Dust and chips fall on a slide's open top, and this part must keep them off the screw. Measure x from the rail's middle, y from its centre line, z from its base.

It rests on two end housings whose tops are at z 62. One covers x -240 to -220, the other 220 to 232. Each has M4 threads at x ±226, y ±22. Rebates along their top edges, outside y ±41, go down to z 57.5. They run through the housing at the plus end and stop 14 mm past the rail at the other.

A U-shaped table travels under and around it: floor at z 57, inner walls at y ±45. Payload plates sweep past at z 68. There is no load but its own weight. Quantity: 1,000 a year.

The section is constant over the whole length, so I cut the cover from a 6063 extrusion, drill four 4.5 mm holes in a jig and anodise it black.

It is 88 mm wide, which leaves 1 mm to each wall of the table. The web is 2 mm thick, and button heads on it reach z 66.2, under the payload plates. Two lips, 2.5 mm thick, hang down to z 58.5, 1.5 mm above the table's floor. They shade the side gaps and make the strip about three times as stiff as a flat one, so it sags only about 0.2 mm between its screws.

Its length of 464 mm brings one end flush with the thinner housing, and the other stays inside the closed rebates. This is a dust cover and no shelf: about 10 N pressed on the middle brings the lips down onto the table.

CAD program (CadQuery, mm):

```python
"""Cover."""

import cadquery as cq

RAIL_L = 440
HOUSING_TOP = 62
FLOATING_T = 12
FLANGE_HOLE = 4.5
HEIGHT = 68
COVER_L, COVER_W, COVER_T, COVER_CHAMFER = RAIL_L + 2 * FLOATING_T, 88, 2, 1.5
LIP_T, LIP_Z = 2.5, 58.5
COVER_HOLES = (RAIL_L + FLOATING_T, 44)

housing = (
    cq.Workplane("XY", origin=(0, 0, HOUSING_TOP - HEIGHT))
    .box(COVER_L, COVER_W - 2 * LIP_T, HEIGHT, centered=(True, True, False))
    .edges("|X and >Z")
    .fillet(0.4)
)

cover = (
    cq.Workplane("XY", origin=(0, 0, LIP_Z))
    .box(COVER_L, COVER_W, HOUSING_TOP + COVER_T - LIP_Z, centered=(True, True, False))
    .edges("|X and >Z")
    .chamfer(COVER_CHAMFER)
    .cut(housing)
    .faces("<Z")
    .edges("|X")
    .fillet(0.4)
    .faces(">Z")
    .workplane(origin=(0, 0, 0))
    .rarray(*COVER_HOLES, 2, 2)
    .hole(FLANGE_HOLE)
)

result = cover
```
